- Joins the two cheek plates of a small robot's shoulder at the top and carries its upper swing journal.
- Datum: the swing axis, where it crosses the arm's centreline; z up, x out along the arm.
- Cheeks: 3 thick, inner faces 4 apart and outer faces 10 apart, top edge at z = 11.8. They may be slotted for this part within x = ±11.
- A servo sits below, in a window through both cheeks whose top edge is at z = 6.35; the top of its case is at z = 6.1.
- Journal: a brass sleeve 4 outside and 3.1 inside. It stands on this part on the swing axis, held by an M3 screw from above, so the thread must be here.
- Side load on the journal: about 2 N, from the outstretched arm and its load.
- There is no room for a spanner. 400 a year.

Between the servo case and the cheeks' top edge there are 5.7 mm of height, and a thread has to fit in there without a loose nut. A 3 mm plate with a melted-in brass insert of the same length does it. Set with its middle at z = 8, it clears the case by 0.4 mm. The servo's windows reach to within 0.15 mm of the plate, so the cheeks' slots open into them, and the case is what stops the plate from dropping.

Hot inserts crack acrylic, so this plate is acetal, which also cuts cleanly by laser. The insert's hole is 4 mm, with 3 mm of acetal left towards each cheek's outer face. The brass sleeve bears on the brass insert, so tightening the screw doesn't squeeze the plastic.

The outline is a cross. A strip 16 x 4 mm lies between the cheeks and keeps them apart. Tabs 10 mm long go through both and end flush, with 0.5 mm chamfers to lead them in.

CAD program (build123d, mm):

```python
"""Shoulder cap. Tabbed into both cheeks; a brass insert in it holds the shoulder's upper journal. The origin is in the middle of the plate, 8 above the brief's datum"""

from build123d import *

SHEET = 3
LEAD_IN = 0.5
WASHER, END_PLAY = 0.4, 0.1                 # at each face of the upper arm, which turns between the cheeks
RUNNING_GAP = WASHER + END_PLAY
CHEEK_GAP = SHEET + 2 * RUNNING_GAP
CHEEK = (CHEEK_GAP + SHEET) / 2             # from the middle plane to each cheek's
CHEEK_FACE = CHEEK + SHEET / 2
CAP_LENGTH = 10
INSERT_HOLE = 4


def tabs(length, width):
    """A strip whose two ends are tabs, with a lead-in at each corner."""
    with BuildSketch() as strip:
        Rectangle(length, width)
        chamfer(strip.vertices(), LEAD_IN)
    return strip.sketch


with BuildPart() as cap:
    with BuildSketch():
        add(tabs(CAP_LENGTH, 2 * CHEEK_FACE))
        Rectangle(CAP_LENGTH + 2 * SHEET, CHEEK_GAP)
        Circle(INSERT_HOLE / 2, mode=Mode.SUBTRACT)
    extrude(amount=SHEET / 2, both=True)

result = cap.part
```
